Please design the driven wheel of a 1.7 kg indoor robot, without its tyre and hub, which are settled. Two go on each robot, 40 a year.

The tyre is a rubber ring of round section, 6 mm thick and 49 mm inside, stretched on. Over the tyre the wheel must measure 64 mm.

The hub is brass. Its knurled seat, 8.08 mm in diameter and 8.5 mm long, is pressed in from the inner side until a 10 mm collar meets the wheel's inner face. Take that face as datum: a bumper can come as close as 10.5 mm outboard of it.

Load is 8.3 N when driving and 17 N if the robot is set down on one wheel. The motor stalls at 0.25 N m. Keep the wheel light; the floor is dry and level.

A press fit on a knurl wants a tough material that gives a little, and a mould would never pay at 40 a year. So the wheel is turned from acetal rod. Rim, groove and bore come from one chucking and run true to each other.

It is 9 mm wide, which covers the hub's seat and stays 1.5 mm from the bumper. The half-round groove is 3 mm deep in a 58 mm rim. The tyre sits on 52 mm, so it is stretched by 6% and holds itself. Under the groove 2.5 mm of rim remains.

A 2 mm recess and five milled windows take out weight. Their corner radii of 2.5 mm and more suit a 5 mm cutter. The spokes are 5 mm wide and 7 mm thick. At stall each takes at most 50 N mm, or 1.7 MPa. The 8 mm bore gives 0.08 mm of interference.

The part in CadQuery (millimetres):

```python
"""Wheel."""

import math
import cadquery as cq

WHEEL_D = 64
WHEEL_W = 9
TYRE_CORD = 6
RIM_BORE, WHEEL_BOSS_D, WHEEL_RECESS = 47, 14, 2
SPOKES, SPOKE_W, WINDOW_ROOT_R, WINDOW_CORNER_R = 5, 5, 4.5, 2.5
WHEEL_BORE = 8
EDGE = 0.3  # edge break of turned pieces


def wheel_window():
    """The opening between two spokes, about +y."""
    half = math.pi / SPOKES
    apex = SPOKE_W / 2 / math.sin(half)
    x, y = WHEEL_D * math.tan(half), apex + WHEEL_D
    return (
        cq.Sketch()
        .polygon([(0, apex), (x, y), (-x, y), (0, apex)])
        .circle(RIM_BORE / 2, mode="i")
        .vertices(">Y")
        .fillet(WINDOW_CORNER_R)
        .reset()
        .vertices("<Y")
        .fillet(WINDOW_ROOT_R)
        .reset()
    )


rim, window = (WHEEL_D - TYRE_CORD) / 2, wheel_window()
wheel = (
    cq.Workplane("XZ")
    .moveTo(WHEEL_BORE / 2 + EDGE, 0)
    .lineTo(rim, 0)
    .lineTo(rim, (WHEEL_W - TYRE_CORD) / 2)
    .threePointArc((rim - TYRE_CORD / 2, WHEEL_W / 2), (rim, (WHEEL_W + TYRE_CORD) / 2))  # the tyre's groove
    .lineTo(rim, WHEEL_W)
    .lineTo(WHEEL_BORE / 2, WHEEL_W)
    .lineTo(WHEEL_BORE / 2, EDGE)
    .close()
    .revolve(360, (0, 0, 0), (0, 1, 0))
)
recess = (
    cq.Workplane("XY", origin=(0, 0, WHEEL_W))
    .circle(RIM_BORE / 2)
    .circle(WHEEL_BOSS_D / 2)
    .extrude(-WHEEL_RECESS)
)
windows = (
    cq.Workplane("XY")
    .placeSketch(*[window.moved(cq.Location((0, 0, 0), (0, 0, 1), i * 360 / SPOKES)) for i in range(SPOKES)])
    .extrude(WHEEL_W)
)

result = wheel.cut(recess).cut(windows)
```
